The vent valve of our probe station hangs on the side of the vacuum chamber, and this short pipe connects the two. We build 60 stations a year.

Datum: the chamber's flat side, on the port's horizontal axis. The chamber is 304. Its port is a 20 mm bore, 8 mm deep, followed by a 16 mm hole through the last 3 mm to the vacuum.

The valve has a KF16 flange to ISO 2861 and is held by a hinged clamp with a centring ring. The clamp is 17.6 mm wide over its rivets, and its middle lies 1.95 mm outside the pipe's end face. It must clear the chamber's flat side.

Valve and clamp together weigh under 0.2 kg. Turning the handle puts an estimated 0.5 N·m on the pipe, about a vertical axis. The joint to the chamber is permanent and has to hold 1e-4 mbar, with no pocket that traps gas on the vacuum side.

One end has to suit a KF16 clamp, the other a bored port. Both are round, so flange and tube are turned in one piece from 304 bar. It is the chamber's own steel and can be TIG welded to it.

The tube is 19.9 mm outside and slides into the 20 mm bore until it meets the 3 mm shoulder. Its bore is 16 mm, like the hole behind it, so the weld can run round the inside and close the joint on the vacuum side. A weld outside would leave the gap round the tube open to the vacuum.

The flange follows the standard: 30 mm across, with a 17.2 mm recess for the centring ring and a 15° back for the clamp.

The stub is 22.5 mm long, 8 in the port and 14.5 outside. The clamp reaches 8.8 - 1.95 = 6.85 mm behind the face, so it clears the chamber by 7.6 mm. Bending from the handle is 500 N·mm / 450 mm³ = 1.1 MPa.

The model, in OpenSCAD:

```openscad
// Vent stub.

$fn = 96;

// ISO 2861, KF16
kf_d = 30;
kf_recess_d = 17.2;
kf_tube = 20;
kf_bore = 16;
kf_rim = 3;
kf_recess = 2.5;
kf_slope = tan(15);
// The stub's two ends, counted from the chamber's centre (its flat side is at 69), and the tube's play in the port, on diameter
vent_face = 83.5;
stub_seat = 61;
stub_play = 0.1;

// An ISO 2861 KF16 flange with its face on z = 0 and its tube along z.
module kf_flange(length, clear = kf_bore, play = 0) {
    flange = kf_d / 2;
    recess = kf_recess_d / 2;
    tube = (kf_tube - play) / 2;
    inside = clear / 2;

    rotate_extrude()
        polygon([
            [recess, 0],
            [flange, 0],
            [flange, kf_rim],
            [tube, kf_rim + (flange - tube) * kf_slope],
            [tube, length],
            [inside, length],
            [inside, kf_recess],
            [recess, kf_recess]
        ]);
}

kf_flange(vent_face - stub_seat, play = stub_play);
```
